- Soft lower stop for a sprung wheel unit on a mobile robot, used when a wheel drops into a dip or the robot is lifted.
- Sits round a 12 mm steel post, on the steel plate that the post stands on. The plate is the datum.
- The sliding carrier's flat underside is 15 mm above the plate at mid-travel and must stop after 10 mm.
- That underside is 24 mm wide round the post. Its middle 14 mm is the end of a plastic bush.
- Two such stops share 42 N: the unit's weight and what is left of its springs.
- It must stay down on the plate when the carrier rises.
- Indoors, with disinfectant splashes.
- 1,200 a year.

A plain washer of 5 mm rubber fills the height that is left at the end of the travel. It is die-cut from EPDM sheet: the shape is flat, and sheet already has the right thickness.

The outside is 22 mm, so the ring stays under the 24 mm underside and still reaches 4 mm beyond the bush on every side. The metal then takes part of the blow. The hole grips the post and keeps the ring down without glue. It is 11 mm, because a die cuts 5 mm rubber to about ±0.4 mm: a hole of 11.8 mm, only 0.2 mm tight, can come out at 12.2 mm and leave the ring loose, free to rise with the carrier. At its widest, 11.4 mm, the 11 mm hole is still 0.6 mm tight. Stretched over the post, the ring swells to less than 23 mm outside, still under the carrier.

Each ring takes 21 N on about 285 mm², or 0.07 MPa, so it hardly squashes at rest and has its thickness left for a knock.

The model, in build123d:

```python
"""Rebound ring."""

from functools import cache
from build123d import *

HEIGHT = 1840
CHASSIS_Z = 70
CHASSIS_T = 8
FLOOR_Z = CHASSIS_Z + CHASSIS_T
WHEEL_D = 150
EAR_LOW = 18
GUIDE_D = 12
BUMP = 10
HERE = Location()
ON = (Align.CENTER, Align.CENTER, Align.MIN)


def pierce(*patterns):
    """Upright holes right through the piece; each pattern is (places, diameter)."""
    with BuildSketch() as circles:
        for places, d in patterns:
            with Locations(*[(p.position.X, p.position.Y) for p in places]):
                Circle(d / 2)
    extrude(circles.sketch, amount=2 * HEIGHT, both=True, mode=Mode.SUBTRACT)


REBOUND_T = WHEEL_D / 2 + EAR_LOW - BUMP - FLOOR_Z


@cache
def make_rebound_ring():
    with BuildPart() as buffer:
        Cylinder(11, REBOUND_T, align=ON)
        pierce(([HERE], GUIDE_D - 1))  # grips the post even where the die cuts it 0.4 wide
    return buffer.part


result = make_rebound_ring()
```
